This frame joins a robot arm's shoulder servo to the link behind it. Datum: the servo's output axis at its output-side face; x forward, y toward the arm, z up.

- Servo in its covers: a block from x = -52 to 18, 47.8 mm high, outer face at y = -43. It goes in from the arm's side. Eight M2.5 countersunk screws hold it from above and below, at x = 13 and -48, y = -28.5 and -12.5.
- Link: tenon 18 (y) x 34 (z), 30 long, 5.4 mm corner radii, tip bevelled 2 mm; it enters from behind at x = -93, centred at y = -29.5. M4 cross bolt along y at x = -83.
- Leads enter the outer face at x = -55, z = -15 and leave in front at y = -25, z = 15, each through a sleeve with an 11 mm spigot for a 3 mm wall. A 12.4 x 3.8 plug must pass in front.
- The arm turns beyond y = 10.
- Load: about 30 N m at the tenon, bending the frame sideways (about z).
- 10 a year.

A closed frame with a deep socket and a hidden cable way is simple to print and awkward to mill, so I print it in solid ABS. The outer face lies on the bed: sideways bending then pulls along the layers, not across them.

Plates of 3 mm above and below the servo are 42 mm wide in the direction of bending. At the rear screws they keep about 1,640 mm³, so some 27 N m gives 16 MPa.

The socket has 4.3 mm of wall outside, 8.9 inside, 10 above and 9.6 below. Its corners are rounded like the tenon's, since a sharp corner would start a crack when the link pries. Two small ribs on its floor crush and take up the play.

Behind the servo a chamber 44 mm high leads the cables. It is open toward the servo, so they are laid in with their plugs on. The front outlet has a slot of 13.2 x 4.4 mm across it for the plug.

CAD program (CadQuery, mm):

```python
"""Shoulder fork."""

import cadquery as cq

SEAT = 0.2
RUN = 0.4
LEAD = 0.6
CLEAR = {2.5: 2.9, 3: 3.4, 4: 4.5, 5: 5.5, 6: 6.6, 8: 9}
EDGE = 0.5
BLEND = 1.5
FIT_RIB = 0.2
CRUSH_R = 1
HORN_FACE = 4
BOX_H, BOX_OUT, BOX_IN, BOX_REAR, BOX_WALL = 54, -43, -1, -63, 3
COVER_REAR = -52
COVER_FRONT = 18
BOX_SCREW_X, BOX_SCREW_Y = (13, -48), (-28.5, -12.5)
INLET, OUTLET = (-55, -15), (-25, 15)
SPIGOT_D = 11
BARB_L = 1.6
CHAMBER_REAR, CHAMBER_H, PLUG_WAY = -59.5, 44, (13.2, 4.4)
SHOULDER_SOCKET, SHOULDER_SOCKET_W, SHOULDER_BOLT = -93, 31.6, -83
JOINT_W = 5
JOINT_WASHER = 1
JOINT_FLANGE = 4
LINK_STEP = 3.5
LINK_TENON_T = 18
LINK_TENON_H = 34
LINK_TENON_R = 5
LINK_TENON_STEP = 1
LINK_TIP = 2
LINK_FRONT = -63
TUBE_T = 18
ARM_Y = -64
HORN_SEAT = 1
TIE_W = 2.5
BOX_FRONT = COVER_FRONT + RUN + BOX_WALL
SIDES = (-1, 1)
JOINT_Y = HORN_FACE + JOINT_WASHER
COVER_IN = JOINT_Y + JOINT_W
BOX_Y = ARM_Y - TUBE_T / 2 + HORN_SEAT - JOINT_FLANGE - COVER_IN
LINK_Y = BOX_Y + BOX_OUT + LINK_STEP
LINK_TENON_Y = LINK_Y + LINK_TENON_STEP


def side(y):
    """Workplane in x and z; an extrusion runs toward -y."""
    return cq.Workplane("XZ", origin=(0, y, 0))


def end(x, y=0):
    """Workplane in y and z; an extrusion runs toward +x."""
    return cq.Workplane("YZ", origin=(x, y, 0))


def bar_section(high, thick, r, grow=0):
    """A rectangle with rounded corners, high along z."""
    return cq.Sketch().rect(thick + 2 * grow, high + 2 * grow).vertices().fillet(r + grow).reset()


def mortise(x, y, thick, high, depth, rib, r):
    """A rectangular socket with a lead-in; two crush ribs along its floor take up the play in its height, and press the tenon against its roof."""
    flat = thick - 2 * r
    ribs = [(s * flat / 4, 2 * rib - high / 2 - CRUSH_R) for s in SIDES]
    section = bar_section(high, thick, r).push(ribs).circle(CRUSH_R, mode="s").reset()
    socket = end(x, y).center(0, -rib).placeSketch(section).extrude(depth)
    lead_in = (
        end(x, y)
        .placeSketch(
            bar_section(high, thick, r, LEAD),
            bar_section(high, thick, r, -rib).moved(cq.Location(cq.Vector(0, 0, LEAD + rib))),
        )
        .loft()
    )
    return socket, lead_in


def fork(front, socket_x, socket_y):
    """Top and bottom plates round the servo's covers, the rear block with its cable chamber, and the block for a link's socket."""
    inside = BOX_H / 2 - BOX_WALL
    box = (
        cq.Workplane("XY", origin=(0, 0, -BOX_H / 2))
        .polyline([
            (socket_x, socket_y[0]),
            (front, BOX_OUT),
            (front, BOX_IN),
            (BOX_REAR, BOX_IN),
            (BOX_REAR, socket_y[1]),
            (socket_x, socket_y[1]),
        ])
        .close()
        .extrude(BOX_H)
        .faces("<Z or >Z")
        .edges()
        .chamfer(EDGE)
    )
    cover = (
        side(BOX_IN)
        .center((COVER_REAR + COVER_FRONT) / 2, 0)
        .rect(COVER_FRONT - COVER_REAR + 2 * RUN, 2 * inside)
        .extrude(BOX_IN - BOX_OUT)
    )
    chamber = (
        side(BOX_IN - BOX_WALL)
        .center((CHAMBER_REAR + COVER_REAR) / 2, 0)
        .rect(COVER_REAR - CHAMBER_REAR, CHAMBER_H)
        .extrude(BOX_IN - BOX_OUT - 2 * BOX_WALL)
    )
    # open toward the servo: the leads are laid in from there
    inlet = (
        side(BOX_OUT)
        .center(*INLET)
        .circle((SPIGOT_D + SEAT) / 2)
        .extrude(-(BOX_WALL + BARB_L + TIE_W + 1))
    )
    box = box.cut(cover).cut(chamber).cut(inlet)
    for s in SIDES:
        plate = cq.Workplane(cq.Plane(origin=(0, 0, s * BOX_H / 2), xDir=(1, 0, 0), normal=(0, 0, s)))
        box = (
            box.copyWorkplane(plate)
            .pushPoints([(x, s * y) for x in BOX_SCREW_X for y in BOX_SCREW_Y])
            .cskHole(CLEAR[2.5], 5.6, 90, depth=BOX_WALL)
        )
    return box


blank = fork(BOX_FRONT, SHOULDER_SOCKET, (BOX_OUT, BOX_OUT + SHOULDER_SOCKET_W))
middle, thick, bottom = LINK_TENON_Y + LINK_TENON_T / 2 - BOX_Y, LINK_TENON_T + 2 * SEAT, LINK_FRONT - LINK_TIP

socket, lead_in = mortise(
    SHOULDER_SOCKET, middle, thick, LINK_TENON_H + 2 * SEAT, bottom - SHOULDER_SOCKET, FIT_RIB, LINK_TENON_R
)
# the socket's bottom is bevelled like the tenon's tip
tip = (
    end(bottom, middle)
    .placeSketch(bar_section(LINK_TENON_H, thick, LINK_TENON_R))
    .extrude(LINK_TIP, taper=45)
)
bolt = side(BOX_OUT).center(SHOULDER_BOLT, 0).circle(CLEAR[4] / 2).extrude(-SHOULDER_SOCKET_W)
outlet = end(BOX_FRONT).center(*OUTLET).circle((SPIGOT_D + SEAT) / 2).extrude(-BOX_WALL)
# the elbow lead's plug passes here, under the sleeve
plug_way = end(BOX_FRONT).center(*OUTLET).rect(PLUG_WAY[1], PLUG_WAY[0]).extrude(-BOX_WALL)

result = (
    blank.faces(">X")
    .edges("|Z")
    .fillet(BLEND)
    .cut(socket)
    .cut(lead_in)
    .cut(tip)
    .cut(bolt)
    .cut(outlet)
    .cut(plug_way)
)
```
